When a magnetic gripper is released and its air is off, its magnetic piston must stay at the rear of the cylinder. This part attracts it there. The piston weighs about 145 g and may hang downward.

Datum: the flat floor of the 32 mm aluminium bore, to which the part is bonded, z towards the piston.

- Piston at rest: rear face at z 5.3. A steel screw head, 8.5 mm across, brings the magnet's flux to z 3.3.
- Damper ring, to be held by this part without glue: soft plastic, body 18.8 mm across, z 2.5 to 5.3, with a foot 19.8 mm across and 0.8 high at its lower end.
- Air port: breaks into the corner of the bore on one side, from radius 12 outward and up to z 2.4. All the air for the forward stroke comes this way, at up to 6 bar, and should be throttled here.

1,500 a year; moist air is possible.

To attract the magnet it must be soft magnetic: free-cutting steel 11SMnPb30, turned from bar, drilled in a jig and nickel plated against moisture.

A closed floor 2.5 mm thick lies under the screw head and leaves a 0.8 mm gap for the flux. The damper sits in a 19 mm recess with a 20 mm undercut at the bottom, 1 mm wide, where its foot snaps in.

The rear is a 23 mm hub, 2.5 mm high. Round it an open ring groove takes the port's air, so the disc can be bonded in at any angle. One 2.5 mm hole at radius 13.5 leads from the groove to the piston and throttles it. The 31.9 mm rim leaves a gap of 5.0 mm² to the bore, as much as the hole's 4.9 mm². So this gap must be filled with adhesive all round, with the hole kept clear, or the air has twice the area to pass.

Before the pressures even out, 6 bar in the groove can lift the disc with 0.6 x 400 mm² = 240 N. The hub's 394 mm² of bond, taken alone, then carries about 0.6 MPa.

CAD program (CadQuery, mm):

```python
"""Latch disc. Steel disc that the magnet clings to when released. Origin: the face bonded to the bore's floor."""

import cadquery as cq

EDGE = 0.3  # edge break and lead-in
FINE_EDGE = 0.2
BOND_GAP = 0.1  # on diameter, between rim and bore, for adhesive
BORE = 32
AIR_D = 2.5  # this hole throttles the piston's forward stroke
REAR_SEAT_D = 19
REAR_SEAT_DEPTH, REAR_SEAT_LEAD = 2, 0.5
FOOT_BARB, FOOT_H, FOOT_PLAY = 0.4, 0.8, 0.2  # the damper's foot snaps into the undercut
LATCH_D = BORE - BOND_GAP
LATCH_T = 4.5
LATCH_HUB_D, LATCH_HUB_H = 23, 2.5  # leaves a ring groove for the port's air
LATCH_AIR_AT = (0, 13.5)  # the groove feeds this hole whichever way the disc is turned

LATCH_FLOOR = LATCH_T - REAR_SEAT_DEPTH
LATCH_OUTSIDE = [(LATCH_HUB_D / 2 - EDGE, 0), (LATCH_HUB_D / 2, EDGE), (LATCH_HUB_D / 2, LATCH_HUB_H),
                 (LATCH_D / 2 - EDGE, LATCH_HUB_H), (LATCH_D / 2, LATCH_HUB_H + EDGE),
                 (LATCH_D / 2, LATCH_T - FINE_EDGE), (LATCH_D / 2 - FINE_EDGE, LATCH_T)]
LATCH_INSIDE = [(REAR_SEAT_D / 2, LATCH_FLOOR), (REAR_SEAT_D / 2, LATCH_T - REAR_SEAT_LEAD),
                (REAR_SEAT_D / 2 + REAR_SEAT_LEAD, LATCH_T)]
UNDERCUT_D, UNDERCUT_W = REAR_SEAT_D + 2 * FOOT_BARB + FOOT_PLAY, FOOT_H + FOOT_PLAY

undercut = (
    cq.Workplane("XY", origin=(0, 0, LATCH_FLOOR))
    .circle(UNDERCUT_D / 2)
    .extrude(UNDERCUT_W)
)

latch = (
    cq.Workplane("XZ")
    .polyline([(0, 0), *LATCH_OUTSIDE, *LATCH_INSIDE[::-1], (0, LATCH_FLOOR)])
    .close()
    .revolve(360, (0, 0), (0, 1))
    .cut(undercut)
    .faces(">Z")
    .workplane(origin=(0, 0, LATCH_T))
    .pushPoints([LATCH_AIR_AT])
    .hole(AIR_D)
)

result = latch
```
